This part carries the thumb's push from the top of a pipette handle to the sleeve that ejects the tip: 6 mm of travel, about 28 N at the peak. x is measured from the pipette's axis, z from the top of the sleeve's lug at rest.

- Handle channel: x = 12 to 23.3, y = ±8.4 at the handle's shoulder, z = 81, with its back corners rounded to 7.5, narrowing 0.6° downward. Its floor at z = 41.5 ends the travel.
- Below the floor only x above 18.1 is free. A guide at z = 2.5 to 4.5 has an opening x = 18.1 to 20.7, y = ±4.8.
- Return spring: 4.8 across, at x = 15.2, from the floor to z = 73.5, 4.4 to 7.7 N.
- Lug: 2 thick, slot x = 18.2 to 20.6, y = ±3.4. The sleeve must pull off by hand at about 15 N, while this part stays in the handle.
- The thumb reaches it near z = 98.
- Ethanol wipes; 20,000 a year.

Everything from thumb face to latch can be one open shape, moulded across its length. I use PP, because the latches have to flex.

The button is hollow, with 1.7 mm walls, and slopes 8°. Under the thumb's edge its back flares from x = 23 to 25.7. A hollow that stopped at x = 21.3 would leave over 4 mm of solid PP there, which sinks, so above z = 87 the hollow follows the flare. That leaves 1.7 to 2 mm of wall, and under 3 mm where wall, roof and rim meet. The button widens only above z = 87, so it clears the handle's shoulder after 6 mm. Under it a cage holds the spring and ends at z = 47.5, which meets the channel's floor at full travel.

From there a blade 9.2 x 2.2 mm runs down to the lug. Pin-ended, it buckles at π² x 1300 x 8.16/47.5² = 46 N, above the 28 N peak.

The blade's end is a fork. Two square hooks, standing 0.8 mm past the guide's opening, snap through it once and then hold against the spring. Lower down, ramped barbs stand 0.6 mm past the lug's slot, so the sleeve comes off with a pull while the hooks stay. Shoulders beside the prongs do the pushing, which keeps that load off the barbs.

CAD program (build123d, mm):

```python
"""Ejector pusher. Thumb button, spring cage and forked blade. The fork's square hooks keep it in the handle, and its ramped barbs let the sleeve
be pulled off by hand at about 15 N."""

from build123d import *

DRAFT = 0.6
PLAY = 0.2                      # running room between mouldings
EJECT = 6
SHOULDER_Z = 87.5
CHANNEL_BACK = 23.3
CHANNEL_HALF = 8.4
CHANNEL_FLOOR_Z = 48
BLADE_GUIDE_Z = 9
FRAME_Z = 7
LUG_Z = FRAME_Z - 0.5
BUTTON_X, BUTTON_L, BUTTON_Z, BUTTON_TOP_Z, BUTTON_SLOPE = 12.5, 14.2, 80, 104.4, 8
CAGE_Z = CHANNEL_FLOOR_Z + EJECT
BLADE_X0, BLADE_X1, BLADE_HALF, FORK_L, FORK_HALF = 18.3, 20.5, 4.6, 13, 1.4
PRONG_HALF, PRONG_L, BARB, HOOK, LUG_T, LATCH_LEAD, LATCH_LEAD_L = 3.4, 5.2, 0.6, 0.8, 2, 0.6, 1.2
EJECTOR_SPRING = (0.6, 4.8, 28, 40, BUTTON_Z - CHANNEL_FLOOR_Z)


def d_shape(front, back, half, front_r, back_r):
    """A plan from x = front to back with its own corner radius at each end."""
    with BuildSketch() as plan:
        with Locations(((front + back) / 2, 0)):
            Rectangle(back - front, 2 * half)
        for x, radius in ((front, front_r), (back, back_r)):
            if radius:
                fillet([v for v in plan.vertices() if abs(v.X - x) < 1e-6], radius)
    return plan.sketch


def drafted(plan, z0, z1, taper=DRAFT):
    """The plan at z0, narrowing toward z1."""
    with BuildPart() as part:
        with BuildSketch(Plane(origin=(0, 0, z0), x_dir=(1, 0, 0), z_dir=(0, 0, z1 - z0))):
            add(plan)
        extrude(amount=abs(z1 - z0), taper=taper)
    return part.part


back, half, wall = CHANNEL_BACK - 0.3, CHANNEL_HALF - 0.25, 1.7
guide, cage, base, neck, top = (z - LUG_Z for z in (BLADE_GUIDE_Z, CAGE_Z, BUTTON_Z, SHOULDER_Z + EJECT, BUTTON_TOP_Z))
barb, hook = PRONG_HALF + BARB, BLADE_HALF + PLAY + HOOK
face = Plane(Location((BUTTON_X, 0, top), (0, BUTTON_SLOPE, 0)))
with BuildPart() as lip:
    with BuildSketch(face):
        add(d_shape(-3, BUTTON_L, half + 0.5, 0, 7.5))
    extrude(amount=-3)
    fillet(lip.faces().filter_by(face).edges(), 1.1)
    split(bisect_by=Plane.YZ.offset(BUTTON_X))
flares = ((Plane.XY.offset(neck), 0, 0), (Plane.XY.offset(neck + 3.5), 0.6, 0.05), (face.offset(-2.5), 2.8, 0.15))
with BuildPart() as core:  # follows the button's flare, a wall inside it
    add(drafted(d_shape(BUTTON_X - 3, back - wall, half - wall, 0, 6), base, neck, 0))
    for plane, reach, flare in flares:
        with BuildSketch(plane):
            start = BUTTON_X - plane.origin.X
            add(d_shape(start - 3, start + back - BUTTON_X + reach - wall, half + flare - wall, 0, 6))
    loft()
with BuildPart() as hollow:
    with BuildSketch(Plane.XZ):
        Polygon((BUTTON_X, base + 2), (back, base + 2.2), (back + 2.1, top - 3.8), (BUTTON_X, top - 2), align=None)
    extrude(amount=half, both=True)
    with Locations((0, 0, 0.7)):  # raised, it keeps the wall's thickness where the back leans out
        add(core.part, mode=Mode.INTERSECT)
with BuildPart() as part:
    add(drafted(d_shape(BUTTON_X, back, half, 0, 7.5), base, neck, 0))
    for plane, reach, flare in flares:
        with BuildSketch(plane):
            start = BUTTON_X - plane.origin.X
            add(d_shape(start, start + back - BUTTON_X + reach, half + flare, 0, 7.5))
    loft()
    split(bisect_by=Plane.YZ.offset(BUTTON_X))
    add(lip.part)
    add(hollow.part, mode=Mode.SUBTRACT)
    with BuildSketch(Plane.YZ.offset(BLADE_X0)):
        with Locations((0, cage)):
            Rectangle(2 * BLADE_HALF, base - cage + 1, align=(Align.CENTER, Align.MIN))
    extrude(amount=BUTTON_X - BLADE_X0, taper=DRAFT)
    with BuildSketch(Plane.YZ.offset(BUTTON_X)):
        with Locations((0, base)):
            Rectangle(EJECTOR_SPRING[1] + 0.5, base - cage + 1, align=(Align.CENTER, Align.MAX))
    extrude(amount=BLADE_X0 - BUTTON_X, taper=DRAFT, mode=Mode.SUBTRACT)
    with BuildSketch(Plane.YZ.offset(BLADE_X0)):
        Polygon((0, base + 1), (0, FORK_L + FORK_HALF), (FORK_HALF, FORK_L), (FORK_HALF, -LUG_T), (FORK_HALF + 0.3, -PRONG_L), (PRONG_HALF - 0.8, -PRONG_L),
                (barb, -LUG_T - 0.9), (barb, -LUG_T - 0.5), (PRONG_HALF - 0.12, 0.1 - LUG_T), (PRONG_HALF - 0.12, 0), (BLADE_HALF, 0),
                (hook, guide - 0.8), (hook, guide), (BLADE_HALF, guide), (BLADE_HALF, base + 1), align=None)
        mirror(about=Plane.YZ)
    extrude(amount=BLADE_X1 - BLADE_X0)
    with BuildSketch(Plane.XZ):  # thins the tips so that they find the sleeve's slot
        Polygon((BLADE_X0, -PRONG_L), (BLADE_X0 + LATCH_LEAD, -PRONG_L), (BLADE_X0, LATCH_LEAD_L - PRONG_L), align=None)
        mirror(about=Plane.YZ.offset((BLADE_X0 + BLADE_X1) / 2))
    extrude(amount=BLADE_HALF, both=True, mode=Mode.SUBTRACT)

result = part.part
```
